Between palm and thumb of a robotic hand sits a block that swings the whole thumb through 70 degrees toward the palm side. It turns on an M8 bolt in a recess 29.5 mm long; from the recess's lower end on the bolt's axis (z along the bolt, x toward the palm, y to the back), the palm's wall stands at x = 7.3. Two 0.8 mm lines leave that wall at z = 14, y = -4.7 for flexing and +4.7 for extending, and must go on to the thumb. The flexing line pulls up to 129 N, and the drive lets out 6 mm of the other for each 7 mm it winds in. The thumb's fork, 10.5 mm wide, turns on an M3 pin at x = -24.9, z = 28.6; the thumb leans 44 degrees outward from the bolt and is twisted by 25. The palm is 18 mm thick. On hands with a back cover, a 2.9 mm tapping screw holds it to the block's back at x = -15, z = 9. Needed: 20 a year.

The swing has to end by itself at both ends, and both lines have to stay taut through it. Two lugs, each 5.2 mm long, hold the bolt near the ends of the recess and leave an 18.5 mm window between them for the lines. Their 6.5 mm radius clears the palm's wall by 0.8 mm, and holes drilled to 8.2 mm let them turn on the steel. Heels on the lugs meet the wall at 0 and 70 degrees.

Behind the bolt a half-round saddle of 11.4 mm spans the window. The extending line wraps it as the thumb swings in, and so uses up 7.5 of the 8 mm that the drive lets out. The last 0.5 mm hangs slack at 70 degrees, so the saddle as drawn misses the need and must grow to 12.3 mm. The line's middle then runs at a radius of 6.55 mm and takes 6.55 x 1.222 = 8.0 mm, and the saddle still lies within the lugs' round. Tying the line tighter is no lasting cure, as braided polyethylene hardly stretches, and creeps under a steady pull.

From the window, two 2.5 mm channels curve to the thumb's joint. Mouths of 3 mm radius spare the loaded line. A collar turns the block's shape into the thumb's lean and twist and carries a 10 mm tongue for the fork.

It is a PLA print made on its back, which forms the channels in one go.

The model, in CadQuery:

```python
"""Thumb block."""

from math import cos, radians, sin, sqrt
import cadquery as cq

PLAY, LEAD_IN = 0.3, 0.4  # between printed faces that move; chamfer at the mouth of a bore
FULL = 2.5  # how full the ovals are: 2 is an ellipse
PILOT = {2.2: 1.7, 2.5: 1.9, 2.9: 2.3, 3: 2.3}  # for screws that cut their own thread
LINE_D = 0.8
RING_LINE_R = (6, 7)  # the ring is the drive's pulley; its radii to the extensor and to the flexor
PALM_T = 18
HINGE_GAP, HINGE_R, PIVOT_HOLE = 7.3, 6.5, 8.2  # from a palm bolt to the wall beside it; the lugs' round; the drilled holes in palm and lugs
STOP_HEEL = (HINGE_GAP - 0.1, 4.5)  # where a lug's stop begins: out from the bolt, and along the wall
POCKET_L = 29.5
THUMB_RANGE = 70
WINDOW = 6.2
BLOCK_LUGS = (PLAY, 5.5, 24, POCKET_L - PLAY)
SADDLE_D = 11.4  # behind the thumb's bolt; wrapping it, the extensor takes nearly all that the ring pays out
BACK_PILOT = (-15, 9)  # for the back cover of a full hand
BLOCK_CREST, BLOCK_BEVEL = [(-8.1, POCKET_L - PLAY), (-24.5, 13.4), (-19.5, 6.5), (-10, PLAY)], 2.8
COLLAR_AT, COLLAR_LEAN, COLLAR_TWIST, COLLAR_H = (-19.5, 23), 44, 25, 6
MOUTH_Y = 4.7
CHANNEL_D = 2.5
WINDOW_SLOPE = 0.3  # of the channels along the palm bolt, beyond its window
WIDTH, RADIUS, BACK, ARM = 20, 7.5, 8.5, 4.7  # of the thumb at its first pin
PIN_HOLE = 3.3
GROOVE_W = 2.4
GROOVE_ROOM = 1.7
LIP_R = 3
LIP_TURN = 50
LIP_DEPTH = LIP_R * sin(radians(LIP_TURN))
LIP_INSET = 0.5  # a flexor's passage lies so much nearer the pin than its arm, which leaves a wall before the rounded mouth
CAM_SHARE = 0.38  # a tongue's cam is so much of its radius long: the extensor then takes what the ring pays out
TONGUE_EDGE = 0.6
COLLAR = cq.Location((COLLAR_AT[0], 0, COLLAR_AT[1]), (0, 1, 0), -COLLAR_LEAN) * cq.Location((0, 0, 0), (0, 0, 1), COLLAR_TWIST)
KNUCKLE = COLLAR * cq.Location((0, 0, RADIUS + PLAY))  # the thumb's first pin
KNUCKLE_PLANE = cq.Plane(KNUCKLE)


def channel(path, d=CHANNEL_D):
    """A round passage along a path, to be cut from a piece."""
    sections = []
    for t in levels(0, 1, 6 + round(path.Length() / 5)):
        along = path.tangentAt(t)
        plane = cq.Plane(path.positionAt(t), cq.Vector(0, 1, 0).cross(along), along)
        sections.append(cq.Workplane(plane).circle(d / 2).val())
    return cq.Solid.makeLoft(sections)


def bell(point, heading, turn=LIP_TURN):
    """A channel's mouth, rounded all round, to be cut from a piece."""
    r = CHANNEL_D / 2
    lip = lambda angle: (r + LIP_R - LIP_R * cos(radians(angle)), LIP_R * sin(radians(angle)))
    x, y = lip(turn)
    return (
        cq.Workplane(cq.Plane(point, cq.Vector(0, 1, 0).cross(heading), (0, -1, 0)))
        .moveTo(r, 0)
        .threePointArc(lip(turn / 2), (x, y))
        .lineTo(x, y + r)
        .lineTo(0, y + r)
        .lineTo(0, 0)
        .close()
        .revolve(360, (0, 0), (0, 1))
        .val()
    )


def elbow(plane, d):
    """A flexor's mouth at a finger joint, to be cut from a piece: it curves toward the palm side, so that the line leaves it on a tangent at every angle of the joint."""
    drop = -(LIP_R + d / 2)
    return cq.Workplane(plane).circle(d / 2).revolve(LIP_TURN + 15, (0, drop), (1, drop)).val()


def oval_ray(a, b, angle):
    """Where the ray at that angle meets the oval, once the oval is scaled to a circle."""
    c, s = cos(radians(angle)), sin(radians(angle))
    reach = (abs(c) ** FULL + abs(s) ** FULL) ** (-1 / FULL)
    return a * c * reach, b * s * reach


def levels(low, high, count=7):
    return [low + (high - low) * k / (count - 1) for k in range(count)]


def line_at(row):
    """The y of the taut flexor (row -1) or extensor (1) at the pin; the two arms are as the ring's two radii."""
    return row * ARM * RING_LINE_R[row < 0] / RING_LINE_R[True]


def hole_at(row, d):
    """The y of that line's passage beside the pin; it is d across, and the line lies on its palm side."""
    return line_at(row) + (d - LINE_D) / 2 + LIP_INSET * (row < 0)


def tongue(r, back, width):
    """Round on the palm side; its square back corner is the stop at straight."""
    return (
        cq.Workplane("YZ")
        .moveTo(0, r)
        .lineTo(back, r)
        .lineTo(back, -r - 2)
        .lineTo(-r, -r - 2)
        .lineTo(-r, 0)
        .threePointArc((-r / sqrt(2), r / sqrt(2)), (0, r))
        .close()
        .extrude(width / 2, both=True)
        .edges("#X")
        .filter(lambda e: e.Center().z > 0 or e.Center().y < 1 - r)
        .chamfer(TONGUE_EDGE)
    )


def groove(r):
    """A tongue's groove; it leaves a cam for the extensor, which points to the tongue's tip, and whose front holds the flexor at its arm."""
    arm, cam_tip = line_at(1), r * CAM_SHARE
    cam_w = 2 * arm - LINE_D
    cam = cq.Workplane("YZ").center(0, cam_tip / 2).slot2D(cam_tip + cam_w, cam_w, 90).extrude(GROOVE_W / 2, both=True)
    front = cq.Workplane("YZ").center(line_at(-1) + arm, 0).circle(cam_w / 2).extrude(GROOVE_W / 2, both=True)
    return (
        cq.Workplane("YZ")
        .center(arm + GROOVE_ROOM - 10, 0)
        .rect(20, 2 * (r + PLAY))
        .extrude(GROOVE_W / 2, both=True)
        .cut(cam.union(front))
    )


def knuckle_mouth(row):
    """Where a channel ends under the knuckle; row is -1 for the flexor, whose rounded mouth follows, and 1 for the extensor."""
    return KNUCKLE_PLANE.toWorldCoords((0, hole_at(row, CHANNEL_D), -RADIUS - PLAY - (LIP_DEPTH if row < 0 else -0.5)))


def branch_channels():
    """Both lines' channels, from the window of the thumb block to its knuckle."""
    heading = cq.Vector(-1, 0, WINDOW_SLOPE).normalized()
    passages = []
    for row in (-1, 1):
        start = cq.Vector(-WINDOW, row * MOUTH_Y, (BLOCK_LUGS[1] + BLOCK_LUGS[2]) / 2 + 1) + heading * LIP_DEPTH
        path = cq.Edge.makeSpline([start, knuckle_mouth(row)], [heading, KNUCKLE_PLANE.zDir])
        passages += [channel(path), bell(start, heading * -1)]
    passages.append(elbow(cq.Plane(knuckle_mouth(-1), KNUCKLE_PLANE.xDir, KNUCKLE_PLANE.zDir), CHANNEL_D))
    return passages


def hinge_lugs(body, lugs, back, front):
    """Rounds the block's two lugs about the bolt, clear of the palm's wall, leaves a heel as a stop at each end of its swing, and opens the window between them."""
    r, stop, ends = HINGE_R, STOP_HEEL[0], (180 - back, 180 + front)

    def polar(angle, reach=r, along=0):
        c, s = cos(radians(angle)), sin(radians(angle))
        return along * s - reach * c, reach * s + along * c

    rear, fore = (
        [polar(angle), polar(angle, stop, side * STOP_HEEL[1]), polar(angle, stop, side * 14), (12, -side * 18)]
        for angle, side in zip(ends, (-1, 1))
    )
    relief = cq.Workplane("XY", origin=(0, 0, lugs[0] - 1)).moveTo(*rear[0]).threePointArc(polar(sum(ends) / 2), fore[0])
    for point in [*fore[1:], *rear[:0:-1]]:
        relief = relief.lineTo(*point)
    body = body.cut(relief.close().extrude(lugs[3] - lugs[0] + 2))

    for z, inward in ((lugs[0], 1), (lugs[3], -1)):  # lead-ins
        corner = [(r - 0.5, z - inward * 0.1), (r + 3, z - inward * 0.1), (r + 3, z + inward * 2)]
        body = body.cut(cq.Workplane("XZ").polyline(corner).close().extrude(PALM_T, both=True))

    window = (
        cq.Workplane("XY")
        .box(2 * WINDOW + 3, 2 * PALM_T, lugs[2] - lugs[1], centered=False)
        .translate((-WINDOW, -PALM_T, lugs[1]))
    )
    pivot = cq.Workplane("XY", origin=(0, 0, lugs[0])).circle(PIVOT_HOLE / 2).extrude(lugs[3] - lugs[0])
    lead = cq.Solid.makeCone(
        PIVOT_HOLE / 2 + LEAD_IN + 0.1, PIVOT_HOLE / 2 - 0.1, LEAD_IN + 0.2, cq.Vector(0, 0, lugs[0] - 0.1), cq.Vector(0, 0, 1)
    )
    return body.cut(window).cut(pivot).cut(lead)


part = (
    cq.Workplane("XZ")
    .polyline([(HINGE_GAP + 1, BLOCK_LUGS[0]), (HINGE_GAP + 1, BLOCK_LUGS[3]), *BLOCK_CREST])
    .close()
    .extrude(PALM_T / 2, both=True)
    .edges("#Y")
    .filter(lambda e: e.Center().x < -14 and e.Center().z < 12)
    .chamfer(BLOCK_BEVEL)
)

collar = (
    cq.Workplane(cq.Plane(COLLAR))
    .spline([oval_ray(WIDTH / 2, (RADIUS + 1 + BACK) / 2, 90 + 15 * k) for k in range(24)], periodic=True, makeWire=True)
    .extrude(-COLLAR_H)
)
part = part.union(collar)

pin = cq.Workplane("YZ").circle(PIN_HOLE / 2).extrude(WIDTH / 4, both=True)
knuckle = tongue(RADIUS, BACK, WIDTH / 2).cut(groove(RADIUS)).cut(pin)
part = part.union(cq.Workplane(obj=knuckle.val().moved(KNUCKLE)))

part = part.intersect(cq.Workplane("XY").box(70, PALM_T, 50, centered=(True, True, False)).translate((-15, 0, 0)))
part = hinge_lugs(part, BLOCK_LUGS, 0, THUMB_RANGE)
part = part.newObject([part.val().cut(*branch_channels()).clean()])

saddle = (
    cq.Sketch()
    .circle(SADDLE_D / 2)
    .circle(PIVOT_HOLE / 2, mode="s")
    .push([(0, SADDLE_D / 2)])
    .rect(SADDLE_D, SADDLE_D, mode="i")
    .reset()
)
part = part.union(
    cq.Workplane("XY", origin=(0, 0, BLOCK_LUGS[1])).placeSketch(saddle).extrude(BLOCK_LUGS[2] - BLOCK_LUGS[1]),
    clean=False,
)

pilot = cq.Workplane("XZ", origin=(BACK_PILOT[0], PALM_T / 2, BACK_PILOT[1])).circle(PILOT[2.9] / 2).extrude(4)
result = part.cut(pilot, clean=False)
```
